- Joins a camera pod to the end of the tilt shaft on a patrol robot. One on each side.
- Datum: the column's middle, on the shaft's axis; distances run outward.
- Column side face at 72 mm; it doesn't tilt.
- Pod side wall from 84 to 89 mm, with a 36 mm hole and four M4 threads on a 52 mm circle.
- Shaft: 25.01 mm, ends at 93 mm. An 8 × 7 × 16 mm key from 75 to 91 stands 3 mm proud. Opposite it, at 78.5 mm, is a round seat 5.5 mm across.
- Leads leave the shaft's 12 mm bore into the pod.
- Pod of 3.5 kg; tilt torque up to 10 N m.
- No free play: the camera zooms 30 times.
- 200 a year.

Between column and pod there are 12 mm. I give the flange 11, so 1 mm of air remains, and the four M4 heads must sink: 8 mm counterbores, 5 deep, from the column's side.

It is a turned part in 6061-T6. A 36 mm boss fits the pod's hole and centres it, and carries the bore on to 22 mm in all. The bore is 25.04 mm for the first 20 mm. Then comes a lip of 20 mm bore that stops on the shaft's end at 93. That fixes the pod's place without measuring, and the leads pass through.

At 10 N m the key presses with 800 N. On about 24 mm² of flat flank that is 33 MPa, fine for this alloy. The keyway runs right through, so it can be broached.

A key alone has play. An M5 set screw through the flange enters the shaft's seat, takes up the play and keeps the pod from sliding off.

The part in CadQuery (millimetres):

```python
"""Pod hub. z runs outward from the flange's face on the column's side, which lies 73 mm from the column's middle."""

import cadquery as cq

TILT_KEY = (8, 7, 16, 4)
TILT_BEARING = (25, 47, 12, 32)
TILT_HALF = 93
POD_X = 139
POD = (110, 116)
POD_HUB_D, POD_HUB_T, POD_BOSS, POD_BOSS_L, POD_HUB_PCD = 68, 11, 36, 11, 52
POD_HUB_X = POD_X - POD[0] / 2 - POD_HUB_T
POD_HUB_LIP = 20
CLEAR = {3: 3.4, 4: 4.5, 5: 5.5, 6: 6.6, 8: 9}
COUNTERBORE = {3: 6, 4: 8, 5: 10}


def turned(profile):
    """A round piece about z from its (diameter, z) corners."""
    return (
        cq.Workplane("XZ")
        .polyline([(d / 2, z) for d, z in profile])
        .close()
        .revolve(360, (0, 0, 0), (0, 1, 0))
    )


def keyway_top(key, d):
    return d / 2 - key[3] + key[1] + 0.3


def keyway(key, d, length):
    return cq.Workplane("XY").box(keyway_top(key, d), key[0], length, centered=(False, True, False))


TILT_D = TILT_BEARING[0] + 0.01
POD_HUB_PROFILE = [
    (TILT_D + 1.03, 0),
    (POD_HUB_D - 1, 0),
    (POD_HUB_D, 0.5),
    (POD_HUB_D, POD_HUB_T),
    (POD_BOSS - 0.1, POD_HUB_T),
    (POD_BOSS - 0.1, POD_HUB_T + POD_BOSS_L - 0.5),
    (POD_BOSS - 1.1, POD_HUB_T + POD_BOSS_L),
    (POD_HUB_LIP, POD_HUB_T + POD_BOSS_L),
    (POD_HUB_LIP, TILT_HALF - POD_HUB_X),
    (TILT_D + 0.03, TILT_HALF - POD_HUB_X),
    (TILT_D + 0.03, 0.5),
]

hub = (
    turned(POD_HUB_PROFILE)
    .cut(keyway(TILT_KEY, TILT_BEARING[0], POD_HUB_T + POD_BOSS_L))
    .faces("<Z")
    .workplane(origin=(0, 0, 0))
    .polarArray(POD_HUB_PCD / 2, 45, 360, 4)
    .cboreHole(CLEAR[4], COUNTERBORE[4], 5)
)
radial_hole = (
    cq.Workplane("YZ", origin=(-POD_HUB_D / 2, 0, POD_HUB_T / 2))
    .circle(5 / 2)
    .extrude(POD_HUB_D / 2)
)

result = hub.cut(radial_hole)
```
